A round hole in the underside of a robot's arm lets a fitter reach the shoulder screws. Close it. Datum: the hole's centre on the arm's underside, x toward the elbow.

- Hole Ø84, in a 14 mm aluminium floor. M4 threads can be put anywhere in that floor.
- Two other screw holes come through at (80, ±37), and should be hidden too.
- A lamp Ø18 stands at (-53, 0).
- The arm is 120 mm wide.
- A cover on the lower arm passes 5 mm below this face. It turns about x = 175, and sweeps the ring between 131 and 201 mm from there.
- The plate carries nothing, and comes off for service. White; indoor use.
- 800 a year.

With 5 mm of height to share with a moving cover, the closure must be thin. Flat steel sheet of 1.52 mm leaves 3.5 mm of air. It is laser-cut and powder-coated.

The plate runs from x = -43 to 89 and is 100 mm wide. In front it overlaps the hole by 1 mm and stops 1 mm short of the lamp; behind, it is long enough to hide the two other screw holes.

Four M4 pan screws hold it, at (-36, ±44) and (82, ±44). With their washers the heads reach 5.4 mm below the arm, more than the moving cover allows. So they stand outside its ring: the front pair is 215 mm from the elbow, and the rear pair 103. Countersinking is no way out, as an M4 head is deeper than the sheet.

CAD program (OpenSCAD, mm):

```openscad
// Access plate.

$fn = 96;

THIN = 1.52;
CLEAR_4 = 4.5;
eps = 0.01;

// Each spot, and its twin on the other side of the arm.
function both(spots) = [for (p = spots, side = [1, -1]) [p[0], side * p[1]]];

ACCESS_PLATE = [23, 132, 100];
ACCESS_SCREWS = both([[-36, 44], [82, 44]]);

module drilled(spots, level, d, depth) {
    for (p = spots)
        translate([p[0], p[1], level - depth - eps])
            cylinder(d = d, h = depth + 2 * eps);
}

// A rounded rectangle on the arm's middle line: its middle, length and width.
module window(size, radius) {
    translate([size[0], 0])
        offset(r = radius)
            square([size[1] - 2 * radius, size[2] - 2 * radius], center = true);
}

difference() {
    linear_extrude(THIN) window(ACCESS_PLATE, 6);
    drilled(ACCESS_SCREWS, THIN, CLEAR_4, THIN);
}
```
